A needle-wound servo motor has a ring core 44 mm long, built from 87 of these sheets and one end sheet, the last, which has holes in place of the pegs. Angles start at the cable side; one slot lies at 0°.

- Housing: bore 75.0, aluminium, heated for assembly and 100 °C in service. The core goes in with retaining compound and must stay tight.
- Rotor: 42.3 over its band.
- Twelve teeth, 0.35 mWb each. Every tooth takes 48 turns of enamelled wire, 0.78 mm outside, over a 0.25 mm slot lining. The needle needs a clear 2.2 mm lane through the lined mouth.
- End insulators: three 2.06 mm dowels at radius 35, at 45°, 165° and 285°.
- An earth screw's tip reaches in to radius 37.1 near 15°.
- Winder and assembly fixture must find the core's angle from outside.
- The stack is handled as one block. 1.74 million sheets a year.

The flux sets the iron. Teeth 5.5 wide carry 0.35 mWb / (5.5 × 44 mm²) = 1.45 T. The yoke takes half of that through 3.0 mm at its thinnest, or 1.3 T. Both suit M400-50A, blanked 0.5 mm thick in a progressive die.

A bore of 43 leaves 0.35 mm of air round the rotor. The slot mouth is 2.7 wide: the needle's 2.2 lane plus two thicknesses of lining. Slot corners are rounded 0.5, so that the film is not cut.

The outside is 75.1, a 0.1 shrink fit. Hot aluminium takes about 0.07 of it. That leaves 0.03 at the drawn size, but the outside may vary by ±0.045: a core at 75.055 would be 0.015 loose at 100 °C. There the retaining compound has to hold it, so it can't be left out. The motor's peak torque, 7.17 N m, shears the compound by only 0.02 MPa.

Six round notches in the rim, each behind a tooth where the iron is deepest, give winder and fixture their angle. The one at 15° also clears the earth screw. The 2 mm dowel holes lie behind three other teeth. Six half-sheared pegs on a 67 circle interlock the sheets.

CAD program (CadQuery, mm):

```python
"""Stator lamination."""

from math import cos, radians, sin
import cadquery as cq

STATOR_BORE = 75
SHEET = 0.5
TEETH, STATOR_IN, SHRINK_FIT = 12, 43, 0.1  # about 0.03 of the fit is left with the housing at 100 C
TOOTH_W, SHOE_BACK, YOKE_IN, SLOT_R = 5.5, 22.6, 33.4, 0.5
NOTCH_R, NOTCH_DEPTH, NOTCHES = 3, 1.2, 6
PEG_D, PEG_H, STATOR_PEG_PCD, STATOR_PEGS = 1.6, 0.25, 67, 6  # half-sheared pegs interlock the stacks
DOWEL_D = 2
DOWEL_PCD = 70
DOWELS = 3
DOWEL_ANGLE = 45
LINER_T = 0.25
NEEDLE_GAP = 2.2
HALF_PITCH = 180 / TEETH
SLOT_MOUTH = NEEDLE_GAP + 2 * LINER_T


def beside_slot(along, across):
    """A point given along and across a tooth, in the frame of the slot next to it, which lies about +X."""
    c, s = cos(radians(HALF_PITCH)), sin(radians(HALF_PITCH))
    return (along * c + across * s, across * c - along * s)


def beside_lane(along, half_width):
    """How far from a tooth's centre line, at that distance along it, a lane down the middle of the slot begins."""
    return (along * sin(radians(HALF_PITCH)) - half_width) / cos(radians(HALF_PITCH))


def slot_line(depth=0.0, start=STATOR_IN / 2 - 1):
    """One side of a slot from its mouth to the middle of its floor, at that depth from the iron."""
    mouth, shoe, flank, yoke = SLOT_MOUTH / 2 - depth, SHOE_BACK + depth, TOOTH_W / 2 + depth, YOKE_IN - depth
    return [(start, -mouth), beside_slot(shoe, beside_lane(shoe, mouth)), beside_slot(shoe, flank), beside_slot(yoke, flank), (yoke / cos(radians(HALF_PITCH)), 0)]


def both_sides(line):
    return line + [(x, -y) for x, y in line[-2::-1]]


def stator_blank():
    slot = (
        cq.Workplane("XY")
        .polyline(both_sides(slot_line()))
        .close()
        .extrude(SHEET)
        .edges("|Z and (not <X)")
        .fillet(SLOT_R)
    )
    blank = (
        cq.Workplane("XY")
        .circle((STATOR_BORE + SHRINK_FIT) / 2)
        .circle(STATOR_IN / 2)
        .extrude(SHEET)
    )
    for i in range(TEETH):
        blank = blank.cut(slot.rotate((0, 0, 0), (0, 0, 1), i * 360 / TEETH))
    notches = (  # the winder and the shrinking fixture clock the stack here
        cq.Workplane("XY")
        .polarArray(STATOR_BORE / 2 - NOTCH_DEPTH + NOTCH_R, HALF_PITCH, 360, NOTCHES)
        .circle(NOTCH_R)
        .extrude(SHEET)
    )
    dowels = (
        cq.Workplane("XY")
        .polarArray(DOWEL_PCD / 2, DOWEL_ANGLE, 360, DOWELS)
        .circle(DOWEL_D / 2)
        .extrude(SHEET)
    )
    return blank.cut(notches).cut(dowels)


pegs = (
    cq.Workplane("XY")
    .polarArray(STATOR_PEG_PCD / 2, HALF_PITCH, 360, STATOR_PEGS)
    .circle(PEG_D / 2)
    .extrude(PEG_H)
)

result = stator_blank().cut(pegs).union(pegs.translate((0, 0, SHEET)))
```
